A cover is needed over the left track of a remote mower, against mud and thrown grass. Distances run outward from the frame rail's outer face, rearward from the machine's datum, and up from the ground. The track is 170 mm wide, reaches 201 mm outward and 309 mm up, and runs from -674 to 675 mm. The rail has M6 nuts 372 mm up, at -410, -140, 130 and 400. Three 8 mm thick arms at -375, -20 and 245 offer a level support 397.5 mm up, out to 200 mm; next to the rail they are lower, filling 343 to 385 mm. The cover may reach 230 mm outward. Someone may lean on its front end with 300 N. It stands in rain and brush; 300 a year.

Folded steel suits 300 a year, where a moulded cover would need a large tool. One 2.5 mm DC01 blank gives a channel 213 mm wide with its top at 400 mm, lying on the arms. The side flanges reach down to 337 mm, 28 mm above the track. The nose bends down twice; the tail slopes to 318 mm.

The flanges run on under nose and tail with a 0.3 mm gap, so no corner needs welding.

The inner flange has four 7 mm holes for the rail's screws and three 20 mm wide notches that pass the arms. Opposite each screw, an 18 mm hole in the outer flange lets a long socket through.

Leaning on the nose, 300 N acts 300 mm ahead of the first arm: 90 N m. Even with the inner flange notched there, the section modulus is about 2900 mm³, giving 31 MPa. The stress is highest farther forward: past the ends of the side folds the nose is a flat tongue, 200 mm wide between the reliefs, and 300 N at 42 mm bends it with 12.6 N m. Its section modulus of 208 mm³ makes that 60 MPa, still well below the 140 MPa at which the softest DC01 yields. Powder coat covers it.

The model, in CadQuery:

```python
"""Left fender.

x runs outward from the middle of its width, which lies 106.5 from the rail's outer face; y runs rearward from the machine's datum, z up from the ground.
"""

import cadquery as cq

FENDER_T, FENDER_OUT, FENDER_TOP, FENDER_LOW = 2.5, 663, 400, 337
FENDER_NOSE, FENDER_BROW, FENDER_KNEE = -675, -640, 370
FENDER_TAIL, FENDER_END = 465, (640, 318)
FENDER_SCREW_YS, FENDER_SCREW_Z = (-410, -140, 130, 400), 372
FENDER_ARM_YS = (-375, -20, 245)
FENDER_NOTCH = (20, 386)
DRIVER_HOLE = 18
TUBE = 50
RAIL_X = 425
RAIL_OUT = RAIL_X + TUBE / 2


def beside(line, gap):
    """The open polyline that runs gap to the left of another."""
    ways = [(cq.Vector(*b) - cq.Vector(*a)).normalized() for a, b in zip(line, line[1:])]
    lefts = [cq.Vector(-w.y, w.x) for w in ways]
    shifts = [(a + b) * (gap / (1 + a.dot(b))) for a, b in zip([lefts[0], *lefts], [*lefts, lefts[-1]])]
    return [(p[0] + s.x, p[1] + s.y) for p, s in zip(line, shifts)]


def block(x0, x1, y0, y1, z0, z1):
    return cq.Workplane("XY").box(x1 - x0, y1 - y0, z1 - z0, centered=False).translate((x0, y0, z0))


FENDER_LINE = [FENDER_END, (FENDER_TAIL, FENDER_TOP), (FENDER_BROW, FENDER_TOP), (FENDER_NOSE, FENDER_KNEE), (FENDER_NOSE, FENDER_LOW)]
FENDER_HALF = (FENDER_OUT - RAIL_OUT) / 2
side = 1

t, half, (start, end) = FENDER_T, FENDER_HALF, (FENDER_BROW + 7, FENDER_TAIL - 7)
under = beside(FENDER_LINE, t + 0.3)
shelf = FENDER_TOP - 2 * t - 3
cross = lambda a, b, z: (a[0] + (b[0] - a[0]) * (z - a[1]) / (b[1] - a[1]), z)
skirt = [(under[4][0], FENDER_LOW), cross(*under[:2], FENDER_LOW), cross(*under[:2], shelf), cross(*under[2:4], shelf), under[3]]

# the top sheet, bent at the tail, brow and knee
inner_line = beside(FENDER_LINE, t)
fender = cq.Workplane("YZ").workplane(offset=-half).polyline(FENDER_LINE + inner_line[::-1]).close().extrude(2 * half)
for line, radius in ((FENDER_LINE, 2 * t), (inner_line, t)):
    for y, z in line[1:4]:
        fender = fender.edges(cq.selectors.NearestToPointSelector((0, y, z))).fillet(radius)

for x in (-half, half - 2 * t - 1.5):  # reliefs at the ends of the side folds
    fender = fender.cut(block(x, x + 2 * t + 1.5, start - t, end + t, FENDER_TOP - t, FENDER_TOP))

# the side folds
channel = block(-half, half, start, end, shelf, FENDER_TOP).edges("|Y and >Z").fillet(2 * t)
hollow = block(-half + t, half - t, start, end, shelf, FENDER_TOP - t).edges("|Y and >Z").fillet(t)
fender = fender.union(channel.cut(hollow))

for x in (-half, half - t):
    panel = (
        cq.Workplane("YZ")
        .workplane(offset=x)
        .polyline(skirt)
        .close()
        .extrude(t)
        .edges(cq.selectors.NearestToPointSelector((x + t / 2, *under[3])))
        .fillet(t)
    )
    fender = fender.union(panel)

# screw holes on the rail's side, driver holes opposite
screws = [(y, FENDER_SCREW_Z) for y in FENDER_SCREW_YS]
fender = fender.cut(cq.Workplane("YZ").pushPoints(screws).circle(7 / 2).extrude(-side * half))
fender = fender.cut(cq.Workplane("YZ").pushPoints(screws).circle(DRIVER_HOLE / 2).extrude(side * half))

# notches for the arms
width, top = FENDER_NOTCH
low = FENDER_LOW - 5
notches = (
    cq.Workplane("YZ")
    .pushPoints([(y, (low + top) / 2) for y in FENDER_ARM_YS])
    .rect(width, top - low)
    .extrude(-side * half)
    .edges("|X")
    .fillet(3)
)
fender = fender.cut(notches)

result = fender
```
